- Cylinder tube for one claw of a hydraulic grab; 360 a year.
- Datum: the upper pin, measured along the cylinder.
- End cap: meets the tube at 106 mm with a 99.7 mm spigot inside it, and never comes off.
- Piston: seals for a 100 mm bore; its body runs from 139–196 mm to 589–646 mm.
- Gland: screws in with M105 × 2 and seats on the tube's end at 745 mm. Its static seal, at 672–677 mm, must pass the thread unharmed.
- Oil: 12 mm ports at 130 and 650 mm, on one side. Three blocks 40 mm wide sit on that side, at 112–148, 227–278 and 625–672 mm.
- Pressure: 20 MPa working, 22 MPa at the relief valve; 173 kN lengthwise with the piston on the gland.

I start from S355 cylinder tube, 121 mm outside, because it welds well and needs little turning. The bore is honed to 100 mm only after the blocks are on, since their welds distort it.

Each block gets a flat 3.5 mm deep, about 40 mm wide, to sit on. That leaves a 7 mm wall, the weakest place for hoop stress: 22 × 50 / 7 = 157 MPa. Lengthwise the weakest ring is the 106 mm relief behind the thread: 173,000 / 2,674 mm² = 65 MPa.

At the cap end the tube is bevelled from 121 down to 104 mm for a weld through the wall, with the cap's spigot as backing.

At the gland end the thread is larger than the bore, so the static seal passes it freely. A taper from 102.8 to 100 mm then squeezes the seal in gently.

The piston goes in from this end too, and its seal must cross the port at 650 mm. The seal bulges into the 12 mm hole as it passes, and a sharp edge there can cut it. So this port meets the bore with a 1 mm radius, ground and polished from the tube's mouth after honing.

The model, in FreeCAD:

```python
"""Barrel."""

import FreeCAD as App
import Part
from FreeCAD import Vector


def half_section(*contours):
    """The face of a turned piece, from (diameter, z) points."""
    points = [Vector(-d / 2, 0, z) for contour in contours for d, z in contour]
    return Part.Face(Part.makePolygon(points + points[:1]))


SLOT_PLAY = 0.5
BORE = 100
BARREL_D = 121
BARREL_Z = 106
BARREL_END = 745
GLAND_THREAD = (105, 2)
GLAND_THREAD_Z = 710
CAP_WELD_ROOT, CAP_WELD_W = BORE + 4, 5  # a V for a weld through the whole wall, backed by the cap's spigot: its root diameter and half width
BARREL_OUTSIDE = [(CAP_WELD_ROOT, BARREL_Z), (BARREL_D, BARREL_Z + CAP_WELD_W), (BARREL_D, BARREL_END - 1), (BARREL_D - 2, BARREL_END)]
BARREL_MOUTH = [(GLAND_THREAD[0] + 2, BARREL_END), (GLAND_THREAD[0], BARREL_END - 1), (GLAND_THREAD[0], GLAND_THREAD_Z), (106, GLAND_THREAD_Z), (106, 704), (102.8, 704), (BORE, 698)]
PORT_FLAT = 57
PORT_H = 44
OIL_D = 12
PORT_A = 130
PORT_END = 650
PORT_EDGE_R = 1  # where the port at the gland end meets the bore, so that the piston's seal crosses it uncut
PORT_BLOCK = (112, 148)
PIPE_BLOCK = (227, 278)
END_BLOCK = (625, 672)

# Drawn on the -x side, so that the solid's seam lies opposite the ports and leaves their edges whole
section = half_section(BARREL_OUTSIDE, BARREL_MOUTH, [(BORE, BARREL_Z + 1), (BORE + 2, BARREL_Z)])
barrel = section.revolve(Vector(0, 0, 0), Vector(0, 0, 1), 360)
for start, end in (PORT_BLOCK, PIPE_BLOCK, END_BLOCK):
    barrel = barrel.cut(Part.makeBox(PORT_H, BARREL_D, end - start + 2 * SLOT_PLAY, Vector(PORT_FLAT, -BARREL_D / 2, start - SLOT_PLAY)))
for z in (PORT_A, PORT_END):
    barrel = barrel.cut(Part.makeCylinder(OIL_D / 2, BARREL_D, Vector(0, 0, z), Vector(1, 0, 0)))
port_edge = [
    e for e in barrel.Edges
    if abs(e.CenterOfMass.z - PORT_END) < OIL_D and abs(e.CenterOfMass.x - BORE / 2) < 1
]
barrel = barrel.makeFillet(PORT_EDGE_R, port_edge)

result = barrel
Part.show(result)
```
